This shelf carries the reagent pack in the wet bay of a laboratory analyser. Take x from the rear, y toward the door and z from the bench, in millimetres.

The pack is a carton 109 square, centred at x 128, y 92, and weighs 8 N when full. Users lift it out toward the door, and it must not slide toward door or bulkhead when the instrument is moved.

The shelf hangs between the rear panel (inner face x 2.5) and the front frame (inner face x 254). Both have 4.5 holes at y 70 and 112, z 198, with screws coming from outside. A bulkhead flange, 2 thick, covers the frame's inner face up to y 48.5.

Waste hoses loop below, up to z 175. Four hoses, 1.6 thick, go down through the shelf round x 215, y 70 and must not chafe. Salt solution and disinfectant may drip on it. We build 400 a year.

A folded tray shape does all of this in one piece: 5052 sheet, 2 thick, laser cut and bent, with no tool to buy.

The floor lies at z 185 to 187, above the hose loops. As a flat sheet over 243 it would sag about 0.4 under 8 N. Lips 12 high along both long edges stiffen it, and they also stand 1.5 from the carton on either side, so the pack can't slide that way. To take it out, the user lifts it about 11.

End flanges, 20 high, lie on panel and frame. They carry clinched M4 nuts at z 198, because the screws come from outside and nobody can hold a loose nut there. Both flanges begin at y 55, past the bulkhead's flange. The low lips are folded before the ends.

The hoses share one 25 mm hole with a rubber grommet, which covers the cut edge.

The model, in CadQuery:

```python
"""Reagent shelf."""

import cadquery as cq

SHEET, BEND_R, FLANGE, FLANGE_HOLE = 2, 2, 20, 13
SETBACK = SHEET + BEND_R
REAR_X = 0.5
FRAME_X = 256
REAR_IN = REAR_X + SHEET
FRAME_IN = FRAME_X - SHEET
SHELF_Z, SHELF_Y, SHELF_LIP, SHELF_GROMMET = 185, (34, 150), 12, (215, 70)
GROMMET_D = 25
CLINCH_HOLE = {3: 4.2, 4: 5.4}


def slab(x0, x1, y0, y1, z0, z1):
    return cq.Workplane(origin=(x0, y0, z0)).box(x1 - x0, y1 - y0, z1 - z0, centered=False)


back, nose, near, far = REAR_IN + SETBACK, FRAME_IN - SETBACK, SHELF_Y[0] + SETBACK, SHELF_Y[1] - SETBACK
web = slab(back, nose, near, far, SHELF_Z, SHELF_Z + SHEET)

# Rear and front flanges, bent up from the web
flanges = (
    slab(REAR_IN, FRAME_IN, 55, far - 2, SHELF_Z, SHELF_Z + FLANGE)
    .edges("|Y and <Z")
    .fillet(SETBACK)
    .cut(
        slab(REAR_IN + SHEET, FRAME_IN - SHEET, 55, far - 2, SHELF_Z + SHEET, SHELF_Z + FLANGE)
        .edges("|Y and <Z")
        .fillet(BEND_R)
    )
)

# Lips along the two sides
lips = (
    slab(back + 2, nose - 2, *SHELF_Y, SHELF_Z, SHELF_Z + SHELF_LIP)
    .edges("|X and <Z")
    .fillet(SETBACK)
    .cut(
        slab(back + 2, nose - 2, SHELF_Y[0] + SHEET, SHELF_Y[1] - SHEET, SHELF_Z + SHEET, SHELF_Z + SHELF_LIP)
        .edges("|X and <Z")
        .fillet(BEND_R)
    )
)

# Clinch holes run through both flanges
clinch_holes = (
    cq.Workplane("YZ")
    .pushPoints([(y, SHELF_Z + FLANGE_HOLE) for y in (70, 112)])
    .circle(CLINCH_HOLE[4] / 2)
    .extrude(FRAME_X)
)
grommet_hole = (
    cq.Workplane("XY", origin=(*SHELF_GROMMET, SHELF_Z))
    .circle(GROMMET_D / 2)
    .extrude(SHEET)
)

result = web.union(flanges).union(lips).cut(clinch_holes).cut(grommet_hole)
```
